- Job: ties the two side arches of a shuttle's roof together at mid length and backs the roof pane.
- Datum: the pane's inner face at the centre line. The pane is an arc across the vehicle, falling 38 mm at 551 mm to each side.
- An elastic adhesive bed, 20 mm wide and 10 mm thick at the crown, lies between bow and pane.
- Ends: welded to wedges on the arches, about 502 mm to each side. The wedges are cut to suit.
- A small plate for two stop buttons is welded under the middle.
- Somebody may hang on it with 1 kN, so it must have no sharp edges.
- 100 a year.

A hand may close round this bow and a head may touch it, so it is round tube. With 1 kN at the middle of a span of about 1.0 m, and no help from the welded ends, the moment is 0.25 kN m. A tube of 30 mm with a 3 mm wall has a modulus of 1,565 mm³ and sees 160 MPa, within mild steel's 235.

It must run parallel to the pane, or the adhesive would be thick in one place and thin in another. Its centre line lies 25 mm below the pane and is rolled to a radius of 3,980 mm. So gentle a curve doesn't flatten the tube.

The bow is a single arc about 1,010 mm long with square ends. The wedges take up the angle to the arches, so the tube needs no mitre.

The wedges are solid, so welding on the second one shuts the tube, and without a vent the hot air inside would blow through the last of the weld. A 5 mm hole through the upper wall lets it out. It lies 50 mm from one end, where the adhesive later closes it. If the welds hold the ends rigid, the bending there is 0.125 − 0.025 = 0.10 kN m, or 64 MPa. The hole's edge sees about three times that, 190 MPa, still within 235.

The model, in build123d:

```python
"""Middle bow. The origin is on the tube's centre line at its crown, 25 mm below the pane's inner face; x runs across the vehicle, y toward the pane."""

import functools
from math import asin, atan2, cos, degrees, radians, sin
from build123d import *

ARCH_X, ARCH_Y, ARCH_Z, TUMBLEHOME = 612, 16, 830, 6      # inner face at the foot; lean inward
ARCH_RAKE, ARCH_LEG = 5, 230
ARCH_ARCS = ((1000, 17), (450, 58), (4880, 17), (600, 52), (1500, 18))
BOW_ANGLES = (52, 89, 126)           # the bows sit where the arch has turned so far from upright; the glazing is parted at the first and the last
CROWN_END, CROWN_ROOF = 100, 38      # rise of the glazing between the arches, upright and overhead
PANE_LIFT, PANE_OVER = 45, 34        # the glazing's edge from the arch's centre line, and over its inner face
SURROUND_IN = -6
BOW = (30, 3)
BOW_SHOE = (60, 18, 15)              # the wedge between a bow and the arch: diameter, mean thickness, out from the arch's centre line
BOW_BEAD = (20, 4)
VENT = (5, 50)                       # lets hot air out while the ends are welded shut; the adhesive closes it: diameter, distance from the end


def arch_plane(side):
    """The inner face of an arch: local x is y, local y rises along the arch, local z points to the pod's left."""
    lean = radians(TUMBLEHOME)
    return Plane((side * ARCH_X, 0, ARCH_Z), x_dir=(0, 1, 0), z_dir=(cos(lean), 0, side * sin(lean)))


def arch_point(turn, out=0):
    """In the arch's plane: where its centre line has turned so far from upright, moved outward by out."""
    y, z, start = ARCH_Y + ARCH_LEG * sin(radians(ARCH_RAKE)), ARCH_LEG * cos(radians(ARCH_RAKE)), ARCH_RAKE
    for radius, sweep in ARCH_ARCS:
        a, b = radians(start), radians(min(max(turn, start), start + sweep))
        y, z, start = y + radius * (cos(a) - cos(b)), z + radius * (sin(b) - sin(a)), start + sweep
    return Vector(y - out * cos(radians(turn)), z + out * sin(radians(turn)))


def glazing_arc(point, turn, out, wider=0):
    """Right end, middle and left end of the glazing's arc across the pod, out from its inner face."""
    outward = Vector(0, -cos(radians(turn)), sin(radians(turn)))
    edge = arch_plane(1).from_local_coords(point + Vector(outward.Y * PANE_LIFT, outward.Z * PANE_LIFT, PANE_OVER))
    crown = CROWN_ROOF + (CROWN_END - CROWN_ROOF) * cos(radians(turn)) ** 2
    radius = (edge.X ** 2 + crown ** 2) / (2 * crown)
    centre, spread = Vector(0, edge.Y, edge.Z) + outward * (crown - radius), asin((edge.X + wider) / radius)
    drift = Vector(0, outward.Z, -outward.Y) * (CROWN_ROOF - CROWN_END) * sin(radians(2 * turn))      # keeps the middle parallel to the arch
    return [centre + (outward * cos(a) + Vector(sin(a), 0, 0)) * (radius + out) + drift * (1 + ((radius + out) * cos(a) - radius) / crown) for a in (-spread, 0, spread)]


X, Y, Z = Vector(1, 0, 0), Vector(0, 1, 0), Vector(0, 0, 1)


def at(origin, z=Z, x=None):
    """A place: its origin, and where the piece's z and x point."""
    z = Vector(z).normalized()
    x = Vector(x) if x is not None else (Y if abs(z.X) > 0.9 else X)
    return Plane(Vector(origin), x_dir=x - z * x.dot(z), z_dir=z).location


def axis_of(place, local=Z):
    return (place * Pos(local)).position - place.position


def shoe_face(index):
    """The middle of the left shoe's cut face."""
    return arch_plane(1).from_local_coords(arch_point(BOW_ANGLES[index], BOW_SHOE[2]) - Z * BOW_SHOE[1])


@functools.cache
def bow_arc(index):
    """A bow's centre line: the place of its crown, with y outward in the bow's plane; its radius; its angle from crown to end."""
    turn, drop = BOW_ANGLES[index], BOW_BEAD[1] + BOW[0] / 2
    edge, crown, _ = glazing_arc(arch_point(turn), turn, SURROUND_IN)
    low_edge, low_crown, _ = glazing_arc(arch_point(turn), turn, SURROUND_IN - drop)
    along = Vector(0, sin(radians(turn)), cos(radians(turn)))
    edge, crown = (low - along * (low - seam).dot(along) for low, seam in ((low_edge, edge), (low_crown, crown)))
    rise = crown - Vector(0, edge.Y, edge.Z)
    place, radius = at(crown, X.cross(rise), X), round((edge.X ** 2 + rise.length ** 2) / (2 * rise.length), -1)
    end = Plane(place).to_local_coords(shoe_face(index))
    return place, radius, degrees(atan2(end.X, end.Y + radius))


def on_bow(index, angle):
    """So many degrees left of the crown, with x along the bow."""
    place, radius, _ = bow_arc(index)
    return place * Pos(0, -radius) * Rot(0, 0, -angle) * Pos(0, radius)


def along_bow(index, section, first, last):
    """About the crown: a section, whose y points to the glazing, carried round between two angles."""
    (place, radius, _), turn = bow_arc(index), radians(BOW_ANGLES[index])
    outward = axis_of(place.inverse(), Vector(0, -cos(turn), sin(turn)))
    with BuildPart() as part:
        revolve(place.inverse() * on_bow(index, first) * at((0, 0, 0), X, outward.cross(X)) * section, Axis((0, -radius, 0), -Z), last - first)
    return part.part


index = 1

(d, wall), (place, radius, sweep) = BOW, bow_arc(index)
with BuildSketch() as section:
    Circle(d / 2)
    Circle(d / 2 - wall, mode=Mode.SUBTRACT)

with BuildPart() as bow:
    add(along_bow(index, section.sketch, -sweep, sweep))
    with Locations(place.inverse() * on_bow(index, sweep - degrees(VENT[1] / radius)) * at((0, 0, 0), Y)):
        Cylinder(VENT[0] / 2, d, align=(Align.CENTER, Align.CENTER, Align.MIN), mode=Mode.SUBTRACT)      # through the upper wall only

result = bow.part
```
